Design the inner wall of a magazine tower, which carries one end of five trays; one piece for left and right, 200 a year. Positions in mm: depth from the tower's front / height from the floor.

- Frame, drilled after welding through one template: M6 nuts at 32, 505, 978 / 840, 1,150, 1,460, 1,620 and 375, 505, 635 / 1,770; 8 mm dowels at 32, 978 / 960.
- Five rails, 20 wide, 240 N each: height 727, then every 155; M5 from 120 to 840, every 180.
- Above each rail line: cylinder, M6, 109, 831 / 70 ± 17, ports 125, 815 / 70; M12 sensors 237, 803 / 56. Stop: M6, 50 / ±15.
- Head beam: M6, 880, 980 / 1,737, 1,807. Light curtain: M6, 922 / 720, 1,550. Leads: 922 / 685; 883 / 1,700.
- Room: from height 671 up, inside 2 mm sheet that measures 1,010 deep and 1,835 high outside, top corners bevelled 32. Coolant drips.

Everything that must line up for a tray sits on this wall, so one flat plate holds the whole pattern: 6061-T6, 10 mm, laser-cut, its fitted and threaded holes made in a jig, then anodised against coolant.

Ten millimetres lets the rails' M5 screws hold on 9 mm of thread. Under each rail are two 4 mm pin holes, 600 apart. The rail lies on the pins, so they set its height and not the play of its screws.

The plate weighs about 1.00 × 1.16 × 0.01 × 2,700 = 31 kg. It rests on the frame's dowels while it is screwed on. They lie 1,252 − 960 = 292 mm below its middle, so it can tip off them: its top must be held until the screws at 1,770 are in. One dowel has an 8.1 mm hole, the other a slot with 2 mm of travel each way, so the welded frame's error can't jam it.

All holes go through, so the same plate serves either tower; the one without cylinders leaves their holes and the sensors' unused. The lower edge stays 1 mm inside the room allowed.

CAD program (CadQuery, mm):

```python
"""Liner. The bright inner wall of a tower; one drilling serves the left and the right.
In the solid, x = 0 is the middle of the tower's depth, with +x to the rear, and y is the height from the floor.
In the names in capitals, Y stands for depth and Z for height."""

import cadquery as cq

CLEAR = {3: 3.4, 4: 4.5, 5: 5.5, 6: 6.6, 8: 9, 10: 11, 12: 13.5}


def both(*points):
    return [(side * u, v) for u, v in points for side in (1, -1)]


DEPTH = 1010
HEIGHT = 1835
CORNER = 32
SHEET = 2
TUBE = 60
LINER_T = 10
POST_Y = SHEET + TUBE / 2
POST_TOP = HEIGHT - 35
DECK_RAIL_Z = 621
TOP_RAIL_Z = POST_TOP - TUBE / 2
DECK_Z = DECK_RAIL_Z + TUBE / 2
LINER_ZS, LINER_TOP_YS = (840, 1150, 1460, 1620), (-130, 0, 130)
LINER_PIN, LINER_PIN_Z = 8, 960  # the liner rests on two dowels while it is screwed on
PAN_H = 20
HEAD_Y = 930
HEAD_Z = 1772
HEAD_SCREWS = both((50, 35), (50, -35))
CURTAIN_Y = 922
CURTAIN_Z = 1135
CURTAIN_L = 950
CURTAIN_HOLE = 7  # ISO 273 coarse for M6, as its screws lie far apart
TRAYS, TRAY_Z, TRAY_PITCH, TRAY_Y, STROKE = 5, 762, 155, 715, 500
LEVELS = [TRAY_Z + k * TRAY_PITCH for k in range(TRAYS)]
RAIL_Z = -35
RAIL_Y = 480
RAIL_YS = range(-360, 361, 180)
RAIL_PIN = 4
RAIL_PIN_YS = (-300, 300)
CYLINDER_Z = 35
SLIDER_L = 70
SLIDER_Y = 55
CYLINDER_L = 670
CYLINDER_CAP = 20
CYLINDER_Y = TRAY_Y + SLIDER_Y + SLIDER_L / 2 - CYLINDER_L / 2
BRACKET_T = 12
BRACKET_SCREWS = (-17, 17)
STOP_Y = 5
STOP_SCREWS = ((45, -15), (45, 15))
SENSOR_LAP = 2
SENSOR_YS = (TRAY_Y + SLIDER_Y + SLIDER_L / 2 - SENSOR_LAP, TRAY_Y + SLIDER_Y - STROKE - SLIDER_L / 2 + SENSOR_LAP)  # tray back and tray out
SENSOR_Z = CYLINDER_Z - 14


def tower_outline(low, inset=0):
    half, top = DEPTH / 2 - inset, HEIGHT - inset
    return cq.Workplane("XY").polyline([
        (half, low), (half, top - CORNER), (half - CORNER, top),
        (CORNER - half, top), (-half, top - CORNER), (-half, low),
    ]).close()


LINER_SCREWS = [(y, z) for y in (POST_Y, DEPTH / 2, DEPTH - POST_Y) for z in LINER_ZS] + [(DEPTH / 2 + y, TOP_RAIL_Z) for y in LINER_TOP_YS]
BRACKET_YS = [CYLINDER_Y + side * (CYLINDER_L / 2 + CYLINDER_CAP + BRACKET_T / 2) for side in (-1, 1)]
PORT_YS = [CYLINDER_Y + side * (CYLINDER_L + CYLINDER_CAP) / 2 for side in (-1, 1)]
CURTAIN_SCREWS = [(CURTAIN_Y, CURTAIN_Z + side * (CURTAIN_L / 2 - 60)) for side in (-1, 1)]
CURTAIN_LEAD, LAMP_LEAD = (CURTAIN_Y, CURTAIN_Z - CURTAIN_L / 2 + 25), (HEAD_Y - TUBE / 2 - 17, HEAD_Z - 72)


def rail_pins(level):
    return [(RAIL_Y + y, level + RAIL_Z - 10 - RAIL_PIN / 2) for y in RAIL_PIN_YS]


result = (
    tower_outline(DECK_Z + PAN_H + 1, SHEET + 1)
    .extrude(LINER_T)
    # the holes are placed by depth from the tower's front and height from the floor
    .faces(">Z").workplane(origin=(-DEPTH / 2, 0, LINER_T))
    .pushPoints([(DEPTH - POST_Y, LINER_PIN_Z)]).slot2D(4 + LINER_PIN + 0.2, LINER_PIN + 0.2).cutThruAll()
    .pushPoints([(POST_Y, LINER_PIN_Z)]).hole(LINER_PIN + 0.1)
    .pushPoints([pin for z in LEVELS for pin in rail_pins(z)]).hole(RAIL_PIN)
    .pushPoints([(RAIL_Y + y, z + RAIL_Z) for z in LEVELS for y in RAIL_YS]).hole(5)
    .pushPoints([(STOP_Y + u, z + RAIL_Z + v) for z in LEVELS for u, v in STOP_SCREWS] + [(HEAD_Y + u, HEAD_Z + v) for u, v in HEAD_SCREWS]).hole(6)
    .pushPoints(LINER_SCREWS + [(y, z + CYLINDER_Z + v) for z in LEVELS for y in BRACKET_YS for v in BRACKET_SCREWS]).hole(CLEAR[6])
    .pushPoints(CURTAIN_SCREWS).hole(CURTAIN_HOLE)
    .pushPoints([(y, z + CYLINDER_Z) for z in LEVELS for y in PORT_YS] + [CURTAIN_LEAD, LAMP_LEAD]).hole(10)
    .pushPoints([(y, z + SENSOR_Z) for z in LEVELS for y in SENSOR_YS]).hole(12)
)
```
